- Connects a gear motor's shaft to a toothed ring that drives a rubber track. 80 a year.
- Datum: the ring's middle plane, on the shaft's axis.
- Ring: 12 mm thick, bore 55.4 mm, five 9 mm holes on an 80 mm circle. It wears and must come off by itself.
- Shaft: 35 mm, with a key 10 × 8 × 50 centred on the datum. The key stands 3 mm out of the shaft.
- Room: brackets 36 mm to each side. The track's guide teeth pass 13 to 28 mm to each side, down to a radius of 74 mm.
- Torque: 110 Nm, 220 at peak, both ways.
- Must not creep along the shaft.
- Sand and salt water.

The ring is the wearing piece, so the hub only centres and drives it. A 55 mm body carries the ring, and a flange of 100 × 12 mm beside it has five tapped M8 holes. At peak each screw passes 220 / (5 × 0.04) = 1,100 N. The flange's edge stays 24 mm inside the guide teeth.

The key decides the material. At 220 Nm it pushes with 220 / 0.0175 = 12.6 kN on about 3 × 40 mm of keyway wall, which is 105 MPa. C45 takes that with reserve, even when the drive reverses.

The hub is 60 mm long, to hold the whole key, and clears the brackets by 6 mm a side. It is turned from bar and bored; the keyway is then broached through. An M8 set screw opposite the keyway stops creep.

CAD program (CadQuery, mm):

```python
"""Sprocket hub."""

from math import cos, radians, sin
import cadquery as cq


def polar(radius, angle, centre=(0, 0)):
    return centre[0] + radius * cos(radians(angle)), centre[1] + radius * sin(radians(angle))


SPROCKET_T = 12
DRIVE_SEAT = 35
HUB_HALF = 30
HUB_D = 55
HUB_FLANGE, DRIVE_KEY = (100, 12), (10, 3.3)  # keyway to DIN 6885
RING_SCREWS = [polar(40, 72 * k) for k in range(5)]


def turned(profile):
    """A round piece about z from its half section, (radius, z)."""
    return cq.Workplane("XZ").polyline(profile).close().revolve(360, (0, 0, 0), (0, 1, 0))


def keyway(bore, width, depth, length):
    """The room of a hub's keyway, along z on +x."""
    return cq.Workplane("XY").box(bore / 2 + depth, width, 2 * length, centered=(False, True, True))


HUB_SET_Z = -20

a, b, rim, face, back, end = DRIVE_SEAT / 2, HUB_D / 2, HUB_FLANGE[0] / 2, SPROCKET_T / 2, SPROCKET_T / 2 + HUB_FLANGE[1], HUB_HALF
hub = turned([(a + 1, -end), (b - 1, -end), (b, 1 - end), (b, face), (rim - 0.5, face), (rim, face + 0.5), (rim, back - 0.5), (rim - 0.5, back), (b, back),
              (b, end - 1), (b - 1, end), (a + 1, end), (a, end - 1), (a, 1 - end)])
hub = hub.cut(keyway(DRIVE_SEAT, *DRIVE_KEY, end))

ring_holes = cq.Workplane("XY", origin=(0, 0, face)).pushPoints(RING_SCREWS).circle(8 / 2).extrude(HUB_FLANGE[1] + 0.5)
set_hole = cq.Workplane("YZ", origin=(-b - 0.5, 0, HUB_SET_Z)).circle(8 / 2).extrude(b - a + 2.5)

result = hub.cut(ring_holes).cut(set_hole)
```
